A rigid wing sail floods when its vessel capsizes. Some buoyancy near the tip must keep the vessel from settling upside down. This piece fills part of the top bay, ahead of the mast.

- Lift wanted: at least 12 N in sea water.
- The section is a symmetric NACA 00 profile, 380 mm chord and 62 thick, with a 1.2 mm skin. Its nose is 160 mm ahead of the mast's axis.
- The mast tube is 50 mm in diameter.
- A 6 mm aerial stands 130 mm ahead of the axis and reaches 11 mm up into the bay.
- The bay is 404 mm high between two ribs. An antenna lead crosses it about 58 mm below the upper rib.
- Water and air must flow past both ends of the piece.
- It goes to 10 m depth many times.
- One per vessel, 12 vessels a year.

What counts here is volume that never soaks up water, so I use rigid closed-cell foam of 150 kg/m³, sawn from a slab. At this number a moulded block isn't worth a mould.

The strip runs from 27 to 122 mm ahead of the mast's axis. That leaves 2 mm to the mast tube and 5 mm to the aerial. Each flank is two straight saw cuts in place of the skin's curve. The strip is 59 mm thick at the mast, 58 in the middle and 46 at the front, so it meets the skin along three lines on each side, where it can be bonded.

Its section is about 5,260 mm². At 315 mm long it holds 1.66 litres, which lift 1.66 x (1.025 - 0.15) x 9.81 = 14 N.

The bay would take a longer piece. With 8 mm left below it, this length leaves 81 mm at the top, where the antenna lead crosses and the water gets round.

The part in CadQuery (millimetres):

```python
"""Tip fore foam."""

import cadquery as cq

WING_FOAMS = {"Wing fore foam": ((27, 75, 122), 420), "Wing aft foam": ((-27, -106, -200), 420), "Tip fore foam": ((27, 75, 122), 315), "Tip aft foam": ((-27, -106, -128), 315)}
WING_NOSE = 160
WING_CHORD = 380
WING_THICK = 62
FOIL_SKIN, FOIL_STRAIGHT = 1.2, 0.7  # NACA 00 sections, straight behind 70% of the chord

WING_FOIL = (WING_NOSE, WING_CHORD, WING_THICK)


def half_thickness(foil, x, tail=FOIL_SKIN + 0.15):
    nose, chord, thick = foil
    u = min(max(nose - x, 0) / chord, FOIL_STRAIGHT)
    y = 5 * thick * (0.2969 * u ** 0.5 - 0.126 * u - 0.3516 * u ** 2 + 0.2843 * u ** 3 - 0.1015 * u ** 4)
    return y + (tail - y) * ((nose - x) / chord - u) / (1 - FOIL_STRAIGHT)


def foam_section(foil, xs):
    """A bevelled strip inside a foil's skins."""
    flank = [(x, round(half_thickness(foil, x) - FOIL_SKIN, 1)) for x in sorted(xs)]
    return [(x, -y) for x, y in flank] + flank[::-1]


def foam_strip(foil, xs, length):
    return cq.Workplane("XY").polyline(foam_section(foil, xs)).close().extrude(length)


result = foam_strip(WING_FOIL, *WING_FOAMS["Tip fore foam"])
```
